On a stair-climbing hand truck the load platform folds up about two M10 bolts, one at each side. The right-hand hinge locates it sideways; the left-hand one, where this bearing goes, must leave it free to float, because two welded frames never match in width. There a 25.4 mm square steel bar, bored 14 mm, turns on its bolt between cheeks 31.75 mm apart. The platform's leverage on stairs puts about 7.5 kN on the bolt, at rest; it turns only through 90 degrees when folded by hand. Two bearings share this bore, which makes 800 a year. Rain reaches them, and nobody will grease them.

A flange would take up the very float that this hinge needs, so the bearing is a plain sleeve that ends flush with the bar. The bar then keeps about 3 mm to either cheek.

One sleeve is pressed in from each face. At 10 mm long, the pair holds the bar on the bolt near both ends of its bore and leaves the middle free. Each takes 3.7 kN on about 10.1 x 9.2 mm, or 40 MPa. Plastic would creep under that at rest. Phosphor bronze doesn't, and it neither rusts nor seizes on the bolt when dry.

It is turned from bar: 14.05 mm outside for the press fit, and 10.1 mm inside. Chamfers of 0.4 mm lead the sleeve into the bar and the bolt into the sleeve.

CAD program (FreeCAD, mm):

```python
"""Hinge sleeve."""

import FreeCAD as App
import Part
from FreeCAD import Vector

HINGE_BUSH = (10.1, 14, 10, 20, 2.8)  # bore, outside, length; the last two are for the flanged bushes of the right-hand hinge, and aren't used here


def rims(part, d):
    """The round edges of that diameter on a piece's lowest and highest face."""
    box = part.BoundBox
    return [e for z in (box.ZMin, box.ZMax) for e in part.Edges
            if isinstance(e.Curve, Part.Circle)
            and abs(e.CenterOfMass.z - z) < 0.01
            and abs(2 * e.Curve.Radius - d) < 0.01]


bore, outside, long, *_ = HINGE_BUSH
sleeve = Part.makeCylinder((outside + 0.05) / 2, long)
sleeve = sleeve.cut(Part.makeCylinder(bore / 2, long + 2, Vector(0, 0, -1)))
sleeve = sleeve.makeChamfer(0.4, rims(sleeve, outside + 0.05)[-1:] + rims(sleeve, bore))

result = sleeve
Part.show(result)
```
